We need the last gear of a small toy gearbox, the one that turns the wheel axle, 100,000 times a year. It is driven 3.6 to 1 by a 10-tooth pinion of module 0.5, 20 degrees and profile shift +0.25, at a centre distance of 11.55 mm. It also drives a 28-tooth idler with the same shift at 16.05 mm.

The steel axle is 2.5 mm thick, with a knurled seat of 2.8 mm that ends at a 4 mm collar. The gear goes on from the free end. Its outer face must lie 5 mm from the collar, and both mating gears start at that face. The case leaves a radius of 9.9 mm. The motor brings 8 mN m at 57 rpm, but a child pushing the toy can force 75 mN m through it. There is only a dab of grease.

The ratio fixes 36 teeth. Both mating gears have a shift of +0.25, so I give this one -0.25 and the centre distances stay standard, with 0.05 mm added for play. The tip diameter is 18.75 mm, inside the case's room.

Acetal runs on acetal with little grease, and moulding gives teeth and hub in one shot. At 75 mN m the tooth force is 75 / 9 = 8.3 N. On a rim 1.5 mm wide, with a form factor of 0.3, that is 37 MPa at the root, acceptable for an occasional shove.

The rim lies at the outer face and a 5 mm hub fills the way to the collar, so pressing the gear home sets its place. The bore is 2.72 mm, 0.08 under the seat, for the knurl to bite over nearly the whole hub; its lead-in is at the hub end, which meets the seat first. A hollow 0.5 mm deep in the outer face takes the gate, so no witness touches a running face.

CAD program (CadQuery, mm):

```python
"""Axle gear."""

import math
import cadquery as cq


def polar(radius, angle):
    return (radius * math.cos(math.radians(angle)), radius * math.sin(math.radians(angle)))


DRAFT = 0.6
GEAR_GRIP = 0.08
LEAD_IN = 0.3
AXLE_SEAT_D = 2.8
MODULE = 0.5
PRESSURE_ANGLE = 20
BACKLASH = 0.08
SHIFT = 0.25
WHEEL_TEETH = 36
ADDENDUM, DEDENDUM = 1, 1.24  # modules: contact ratio 1.37 with the 10-tooth pinion at 11.55 mm, but only 1.05 when the play of axle and pinion opens that to 11.725 mm
WHEEL_T = 1.5
WEB_RECESS = 0.5
AXLE_HUB_L = 5
AXLE_BOSS_D = 5


def involute(angle):
    return math.tan(angle) - angle


def half_tooth(teeth, shift, r, module):
    """Half the angle, in radians, that a tooth takes up at the radius r."""
    pitch, alpha = module * teeth / 2, math.radians(PRESSURE_ANGLE)
    thick = module * (math.pi / 2 + 2 * shift * math.tan(alpha)) - BACKLASH / 2
    return thick / (2 * pitch) + involute(alpha) - involute(math.acos(min(pitch * math.cos(alpha) / r, 1)))


def tip_radius(teeth, shift, module=MODULE):
    return module * (teeth / 2 + shift + ADDENDUM)


def spur(teeth, shift, module=MODULE):
    """An involute spur gear's outline, with a tooth on +x."""
    tip, root = tip_radius(teeth, shift, module), module * (teeth / 2 + shift - DEDENDUM)
    start = max(root, module * teeth / 2 * math.cos(math.radians(PRESSURE_ANGLE)))
    radii = [start, (start + tip) / 2, tip]
    wire, step = cq.Workplane("XY"), 360 / teeth
    for k in range(teeth):
        rise, fall = (
            [polar(r, k * step + way * math.degrees(half_tooth(teeth, shift, r, module))) for r in (root, *radii)]
            for way in (-1, 1)
        )
        wire = wire.lineTo(*rise[0]) if k else wire.moveTo(*rise[0])
        if start > root:
            wire = wire.lineTo(*rise[1])
        wire = wire.threePointArc(rise[2], rise[3]).lineTo(*fall[3]).threePointArc(fall[2], fall[1])
        if start > root:
            wire = wire.lineTo(*fall[0])
    return wire.close()


def web(hub_d, rim_r):
    """Thins a wheel between its hub and its rim; the mould's gate lies in this hollow, off the faces that run."""
    inner, outer = hub_d / 2 + 0.4, rim_r - 1.8
    return (
        cq.Workplane("XZ")
        .polyline([(inner, 0), (outer, 0), (outer - 0.3, WEB_RECESS), (inner + 0.3, WEB_RECESS)])
        .close()
        .revolve(360, (0, 0, 0), (0, 1, 0))
    )


boss = cq.Workplane("XY", origin=(0, 0, WHEEL_T)).circle(AXLE_BOSS_D / 2).extrude(AXLE_HUB_L - WHEEL_T, taper=DRAFT)

gear = (
    spur(WHEEL_TEETH, -SHIFT)
    .extrude(WHEEL_T)
    .union(boss)
    .cut(web(AXLE_BOSS_D, MODULE * WHEEL_TEETH / 2))
    .faces(">Z")
    .workplane(origin=(0, 0, AXLE_HUB_L))
    .hole(AXLE_SEAT_D - GEAR_GRIP)
    .faces(">Z")
    .edges(cq.selectors.RadiusNthSelector(0))
    .chamfer(LEAD_IN)
)

result = gear
```
